Background: a low television cabinet has a thin back in two strips, with this rail between them at half height. The rail keeps the carcass square and anchors two anti-tip straps.

Requirements, from the rail's middle:

- It spans 1564 mm between end panels. Each panel has a cam bolt at mid-height and 8 mm dowels 20 mm above and below it.
- Three 18 mm uprights meet its front face at -340, 289 and 340 mm. Each takes two 4 x 50 screws at heights ±18.
- Its rear face is flush with the carcass, 9 mm behind the plane of the 3 mm back sheets. The sheets' inner edges may reach to 31.5 mm above and below the middle.
- The straps hang at ±400 mm, 15 mm up, on 4 x 16 screws. A child on an open door pulls them with about 115 N in all.
- Make 2,000 a year.

The strap screws need solid board, so the rail is 18 mm MDF. The 4 x 16 screws get 2.8 mm pilots, 14.5 mm deep, in the rear face.

At 75 mm high it has room for a 6 mm deep groove along both edges, with all the fittings between. Each groove is 3.5 mm wide for a 3 mm sheet and leaves lips of 7.25 mm. The grooves run from end to end, so a disc cutter can make each in one straight pass.

The uprights are screwed on through countersunk holes from behind. With 18 mm used up in the rail, 32 mm of each screw is left for the upright. The two cam bores also open to the rear, where they face the wall. The piece is routed from paper-faced sheet, and its ends are bored last.

The part in CadQuery (millimetres):

```python
"""Back rail."""

import cadquery as cq

WIDTH = 1600
BOARD = 18
INSIDE_W = WIDTH - 2 * BOARD
END_X = (WIDTH - BOARD) / 2
PILLAR_X = 340
PILLAR_W = 120
HINGE_PANEL_X = PILLAR_X - (PILLAR_W - BOARD) / 2  # the upright at 289; its left face lines up with that of a 120 mm wide front pillar centred on the upright at 340
UPRIGHT_XS = (-END_X, -PILLAR_X, HINGE_PANEL_X, PILLAR_X, END_X)
RAIL_H = 75
GROOVE_W = 3.5
GROOVE_DEPTH = 6
CAM_D = 15
CAM_BORE = 13.5
CAM_SETBACK = 24
DOWEL_HOLE = 8
EDGE_DEPTH = 20
LONG_SCREW, LONG_CLEARANCE, LONG_PILOT = (4, 50), 4.5, 2.8
STRAP_X = 400
STRAP_Z = 15
STRAP_PILOT_DEPTH = 14.5
HANDS = (-1, 1)  # left, right

grooves = (
    cq.Workplane("XY")
    .pushPoints([(0, 0, -RAIL_H / 2), (0, 0, RAIL_H / 2)])
    .box(INSIDE_W, GROOVE_W, 2 * GROOVE_DEPTH)
)
rail = cq.Workplane("XY").box(INSIDE_W, BOARD, RAIL_H).cut(grooves)

# Cam bolt and dowel holes in the ends; local x is up
for hand in HANDS:
    end = cq.Plane(origin=(hand * INSIDE_W / 2, 0, 0), xDir=(0, 0, 1), normal=(hand, 0, 0))
    rail = (
        rail.copyWorkplane(cq.Workplane(end))
        .hole(DOWEL_HOLE, CAM_SETBACK)
        .pushPoints([(-20, 0), (20, 0)])
        .hole(DOWEL_HOLE, EDGE_DEPTH)
    )

# Cam bores, screw holes and strap pilots in the +Y face; points are (z, x)
rail = (
    rail.copyWorkplane(cq.Workplane("ZX", origin=(0, BOARD / 2, 0)))
    .pushPoints([(0, hand * (INSIDE_W / 2 - CAM_SETBACK)) for hand in HANDS])
    .hole(CAM_D, CAM_BORE)
    .pushPoints([(z, x) for x in UPRIGHT_XS[1:-1] for z in (-18, 18)])
    .cskHole(LONG_CLEARANCE, 2 * LONG_SCREW[0], 90)
    .pushPoints([(STRAP_Z, hand * STRAP_X) for hand in HANDS])
    .hole(LONG_PILOT, STRAP_PILOT_DEPTH)
)

result = rail
```
